A torch lifter's lead screw turns between two end blocks. One design must serve both ends, turned over for the top.

Positions are from the screw's axis, forward being positive:
- Bearing 608 (8 x 22 x 7 mm), on the inner side, tight in its seat. It takes 260 N outward along the axis.
- Back plate: its face at -38 mm, 70 mm wide, with holes for M5 screws at 16 mm to each side.
- Motor posts, M6, at -22 mm, 26 mm to each side.
- A stop bolt, M4, at +4 mm, 24 mm to one side, on which the slide can press with 350 N; a proximity switch, M8x1, at +4 mm, 23 mm to the other.
- A cover, 70 mm wide inside, takes M4 side screws at -10 mm.
- The moving slide passes at +21 mm.
- All screws along the back and sides lie 7.5 mm from the outer face.
- 120 a year.

The block is a piece of flat bar, 15 mm thick, 70 mm wide and 55 mm deep. Its front ends at +17 mm, 4 mm short of the slide. Aluminium 6061-T6 is light on a moving carriage and takes the threads well.

The bearing's seat is 21.99 mm wide and 7 mm deep, so the ring sits tight and flush. Behind it the bore narrows to 19 mm. The shoulder that remains carries the thrust on the outer ring only.

The stop bolt's 350 N is the worst load. It works 42 mm from the back plate, and the screws lie 7.5 mm from the edge on which the block tips. If the nearer M5 screw takes it all, that is 350 x 42 / 7.5 = 2 kN, safe in threads 10 mm deep.

Every block has all the holes, so top and bottom are one stock item.

It is sawn 1 mm too long, then the back is milled and the seat bored in one clamping, so that the screw runs parallel to the back plate and 38 mm from it; the rest is drilled and tapped, and the block is left bare.

CAD program (FreeCAD, mm):

```python
"""Lifter end. On z = 0 about the lead screw, seats upward; the top one is turned over."""

import FreeCAD as App
import Part
from FreeCAD import Vector

PITCH = {3: 0.5, 4: 0.7, 5: 0.8, 6: 1, 8: 1.25, 10: 1.5, 12: 1.75, 16: 2}  # ISO metric coarse

SWITCH_D = 8
LIFTER_W = 70
LIFTER_BACK = 8
END_D, END_T, SCREW_X, END_BORE = 55, 15, 46, 19
LEAD_BEARING = (8, 22, 7)
LEAD_BEARING_GRIP = 0.01  # M7 seats; both rings sit tight, so the bearings have C3 clearance
END_SCREWS = (-16, 16)
HOOD_SCREW_X = 36
Z_SWITCH, Z_BUFFER, MOTOR_POSTS = (4, 23), (4, -24), [(-22, -26), (-22, 26)]  # about the lead screw


def holes(shape, points, d, depth=END_T):
    """Holes down from the top face."""
    for x, y in points:
        shape = shape.cut(Part.makeCylinder(d / 2, depth, Vector(x, y, END_T - depth)))
    return shape


def tapped(shape, places, inward, d, depth):
    """Blind threads, drilled three pitches deeper."""
    core, floor = (d - PITCH[d]) / 2, depth + 3 * PITCH[d]
    for place in places:
        shape = shape.cut(Part.makeCylinder(d / 2, depth, place, inward))
        shape = shape.cut(Part.makeCylinder(core, floor, place, inward))
        shape = shape.cut(Part.makeCone(core, 0, 0.6 * core, place + inward * floor, inward))
    return shape


END_Z = END_T / 2

back = LIFTER_BACK - SCREW_X
part = Part.makeBox(END_D, LIFTER_W, END_T, Vector(back, -LIFTER_W / 2, 0))
part = holes(part, [(0, 0)], END_BORE)
part = holes(part, [(0, 0)], LEAD_BEARING[1] - LEAD_BEARING_GRIP, LEAD_BEARING[2])
part = holes(part, MOTOR_POSTS, 6)
part = holes(part, [Z_BUFFER], 4)
part = holes(part, [Z_SWITCH], SWITCH_D)
part = tapped(part, [Vector(back, y, END_Z) for y in END_SCREWS], Vector(1, 0, 0), 5, 10)
for way in (1, -1):
    part = tapped(part, [Vector(HOOD_SCREW_X - SCREW_X, way * LIFTER_W / 2, END_Z)], Vector(0, -way, 0), 4, 8)

result = part
Part.show(result)
```
